Job: clamp a short cross axle to the tip of a servo-driven crank, so that it can be taken out again. The axle carries a ball joint at each end.

Datum: the axle's middle; x along the axle, y away from the crank (mm).

- Axle: waist 8 in diameter and 8.5 long, then 45° shoulders up to collars of 11.5, which end at x ±10.
- Crank: a flat face at y -0.2, 14 along x and 33 along z, with a matching half seat. M3 screws along y at z ±12.5, nuts on the crank's side.
- Load: about 20 N on the axle when docked; up to 130 N for moments, when the servo reaches its torque limit near the edge of the reach.
- The rods beside it lean by up to 38°; stay within x ±10.
- The axle must not turn or shift.
- 15 a year.

The cap is half of a split boss, 15 mm across and 16 mm long, with a flat ear 4 mm thick on each side for the screws. Its flat face stands 0.2 mm off the axle's centre line, as the crank's does. The 0.4 mm gap lets the screws squeeze the waist before the faces meet. Conical ends in the seat take the axle's shoulders with 0.1 mm of play each, so the axle can't wander.

If the cap takes all 130 N between screws 25 mm apart, it bends by 130 × 25 / 4 = 813 N mm. Over the waist stand 3.5 mm of metal, 8.3 mm wide: about 48 MPa. Solid PLA would bear that only just, for a moment and along its layers; across them it would split. But the screws bend the cap too, and all the time: to keep the axle from lifting at 130 N, they must squeeze it with at least as much. So the 48 MPa would last, and PLA would creep and crack.

The cap is therefore milled from aluminium 6061-T6, which yields at about 270 MPa. Tightened to 0.12 N m each, over the drag of their lock nuts, the two M3 screws squeeze the axle with about 400 N. That bends the cap to 148 MPa, or 195 MPa with all 130 N on top. A cap for trying the fit can be filament-printed on its end, with some support under the ears, so that each layer runs from screw to screw.

The model, in build123d:

```python
"""Crank cap, milled from aluminium 6061-T6. Origin in the axle's middle."""

from build123d import *

FIT = 0.2                                   # play of a printed fit
LEAD = 0.4                                  # lead-in chamfer
CLEAR = {2: 2.3, 2.5: 2.8, 3: 3.4}          # clearance holes
BOSS_R = 7.5
BOSS_W = 16
EAR_SPAN = 33
EAR_W = 14
CAP_T = 4
EAR_SCREW = 12.5
SPLIT = 0.2                                 # each half of a clamp stands back so far
WAIST_D = 8
WAIST_X = 4.25
COLLAR_D = 11.5
COLLAR_X = 10
X = Vector(1, 0, 0)
Y = Vector(0, 1, 0)
UP = (Align.CENTER, Align.CENTER, Align.MIN)


def at(point, z, x=None):
    """A place at a point, with its z (and x) axis along the given ways."""
    return Plane(Vector(point), x_dir=x, z_dir=z).location


def block(x, y, z, mode=Mode.ADD):
    """A box between two values of each of x, y and z."""
    with Locations((min(x), min(y), min(z))):
        Box(*(abs(b - a) for a, b in (x, y, z)), align=Align.MIN, mode=mode)


def pin(point, along, d, length):
    with Locations(at(point, along)):
        Cylinder(d / 2, length, align=UP)


def bore(point, along, d, depth, lead=0):
    with Locations(at(point, along)):
        Cylinder(d / 2, depth, align=UP, mode=Mode.SUBTRACT)
        if lead:
            Cone(d / 2 + lead, d / 2, lead, align=UP, mode=Mode.SUBTRACT)


def axle_seat(place):
    """The seat of a cross axle along the x of a place: it grips the waist and takes the shoulders."""
    x, r, wide, plane = WAIST_X - FIT / 2, WAIST_D / 2, COLLAR_D / 2 + FIT, Plane(place)
    side = [(x, r), (x + wide - r, wide), (COLLAR_X, wide), (COLLAR_X, 0)]
    with BuildSketch(plane) as profile:
        Polygon(*[(-u, v) for u, v in side], *side[::-1], align=None)
    revolve(profile.sketch, Axis(plane.origin, plane.x_dir), mode=Mode.SUBTRACT)


with BuildPart() as cap:
    pin((-BOSS_W / 2, 0, 0), X, 2 * BOSS_R, BOSS_W)
    block((-20, 20), (-20, SPLIT), (-20, 20), Mode.SUBTRACT)
    with BuildSketch(Plane((0, SPLIT, 0), x_dir=X, z_dir=Y)):
        RectangleRounded(EAR_W, EAR_SPAN, 2)
    extrude(amount=CAP_T)
    axle_seat(Pos(0, 0, 0))
    for s in (1, -1):
        bore((0, SPLIT + CAP_T, s * EAR_SCREW), -Y, CLEAR[3], CAP_T, LEAD)

result = cap.part
```
